- Sets the tension of a toothed belt by shifting its idler pulley.
- Idler: bore 17 mm, 22 mm long over its inner ring, which is 25 mm across and must be clamped and stand still. The toothed ring round it is as long, and must turn freely.
- Mounting: a steel plate with one M8 thread. A 5 mm washer, 24 mm across, with an 8.4 mm hole for the screw, lies between plate and idler.
- One M8 × 45 cap screw, with a 13 mm head, holds everything.
- Adjustment: at least 4 mm of idler movement, made with an ordinary spanner while the screw is slack.
- Load: about 1 kN from the belt at the motor's rated pull, across the pulley's axis.
- Room: the belt's cover leaves 43 mm from the plate.
- 12 a year.

A pin bored off centre does the whole job: turn it and the pulley moves; tighten the screw and it stays.

The hole lies 2.5 mm off the axis, so half a turn shifts the idler 5 mm. A larger offset would cost wall: between the 9 mm hole and the 16.98 mm journal only 1.5 mm is left on the thin side. That is why the pin is C45 and not aluminium.

A hexagon 6 mm thick presses the inner ring against the washer; for that the journal must be shorter than what it passes through. Washer and idler take up 5 + 22 = 27 mm, and the journal is 26.7 mm long, so it ends 0.3 mm short of the plate and the screw clamps the ring. The hexagon measures 19 mm across flats, for a common spanner. The off-centre screw head reaches 9 mm from the axis and still lands inside the 9.5 mm flats.

The journal runs through the washer too, and keeps it centred on the idler, 0.5 mm inside the inner ring's edge. Centred on the screw, the washer would reach 12 + 2.5 = 14.5 mm from the idler's axis, 2 mm past the inner ring, and rub on the toothed ring. The washer's designer is therefore asked to bore it 17 mm instead of 8.4 mm; the pin doesn't go through the smaller hole.

Washer, idler and hexagon stand 33 mm off the plate. With the screw's 8 mm head that makes 41 mm, under the cover. The pin is turned, then its hexagon is milled and the hole drilled.

The model, in build123d:

```python
"""Eccentric. A 19 mm spanner turns it, and the screw through it clamps it."""

import math
from build123d import *

LEFT = (1, 0, 0)
BACK = (0, 1, 0)
UP = (0, 0, 1)
CUT = Mode.SUBTRACT
CLEARANCE = {3: 3.4, 4: 4.5, 5: 5.5, 6: 6.6, 8: 9, 10: 11, 12: 13.5, 16: 17.5}
AXLE = 17
ECCENTRICITY = 2.5
DRAW = 0.3  # from the plate, at z = 0, to the journal's end, so that the screw clamps washer and idler


def facing(point, way):
    """A place at point whose z axis points that way."""
    way = Vector(way).normalized()
    return Location(Plane(point, x_dir=Vector(BACK if abs(way.X) > 0.999 else Vector(LEFT) - way * way.X), z_dir=way))


def on_z(z, way, spots):
    return [facing((x, y, z), way) for x, y in spots]


def level(z):
    return Plane.XY.offset(z)


def path(corners, closed=False):
    """Edges through corners (point, radius), with each corner rounded by its radius."""
    spots, count = [], len(corners)
    for k, (p, r) in enumerate(corners):
        if not r or not closed and k in (0, count - 1):
            spots.append((p, None, p))
            continue
        a, b = (corners[k - 1][0] - p).normalized(), (corners[(k + 1) % count][0] - p).normalized()
        half = math.radians(a.get_angle(b)) / 2
        spots.append((p + a * (r / math.tan(half)), p + (a + b).normalized() * (r / math.sin(half) - r), p + b * (r / math.tan(half))))
    edges = []
    for k, (start, middle, end) in enumerate(spots):
        if middle is not None:
            edges.append(Edge.make_three_point_arc(start, middle, end))
        if (closed or k < count - 1) and (spots[(k + 1) % count][0] - end).length > 1e-6:
            edges.append(Edge.make_line(end, spots[(k + 1) % count][0]))
    return Wire(edges)


def polygon(points, radius=0):
    """A face through (u, v) or (u, v, corner radius)."""
    if sum(a[0] * b[1] - a[1] * b[0] for a, b in zip(points, [*points[1:], points[0]])) < 0:
        points = points[::-1]
    return Face(path([(Vector(p[0], p[1]), p[2] if len(p) > 2 else radius) for p in points], closed=True))


def half_section(start, outside, inside=(), edge=0.5):
    """The half section of a turned piece, to revolve about z. From z = start, outside and inside are steps
    (diameter, z of its end) or cones (diameter, next diameter, z of its end). Outer corners are chamfered by edge."""
    def run(steps):
        z, points = start, []
        for step in steps:
            points += [(step[0] / 2, z), (step[-2] / 2, step[-1])]
            z = step[-1]
        return points
    raw = run(outside) + run(inside or [(0, outside[-1][-1])])[::-1]
    raw = [Vector(*p) for p, q in zip(raw, [raw[-1], *raw]) if p != q]
    points = []
    for before, p, after in zip([raw[-1], *raw], raw, [*raw[1:], raw[0]]):
        a, b = before - p, after - p
        square = abs(a.normalized().dot(b.normalized())) < 1e-6
        if edge and p.X > 0 and square and b.cross(a).Z > 0 and min(a.length, b.length) > 2.4 * edge:
            points += [p + a.normalized() * edge, p + b.normalized() * edge]
        elif abs(a.normalized().cross(b.normalized()).Z) > 1e-9:
            points.append(p)
    return Plane.XZ * polygon([(p.X, p.Y) for p in points])


def holes(d, depth, places, lead_in=0):
    """Holes that sink from each place."""
    with Locations(*places):
        Cylinder(d / 2, depth, align=(Align.CENTER, Align.CENTER, Align.MAX), mode=CUT)
        if lead_in:
            Cone(d / 2, d / 2 + lead_in, lead_in, align=(Align.CENTER, Align.CENTER, Align.MAX), mode=CUT)


ECCENTRIC_HEAD, ECCENTRIC_FLATS = (27, 33), 19

with BuildPart() as pin:
    revolve(half_section(DRAW, [(AXLE - 0.02, ECCENTRIC_HEAD[0] + 1)], edge=0.3), Axis.Z)
    with BuildSketch(level(ECCENTRIC_HEAD[0])):
        RegularPolygon(ECCENTRIC_FLATS / 2, 6, major_radius=False)
    extrude(amount=ECCENTRIC_HEAD[1] - ECCENTRIC_HEAD[0])
    holes(CLEARANCE[8], ECCENTRIC_HEAD[1], on_z(ECCENTRIC_HEAD[1], UP, [(0, ECCENTRICITY)]))

result = pin.part
```
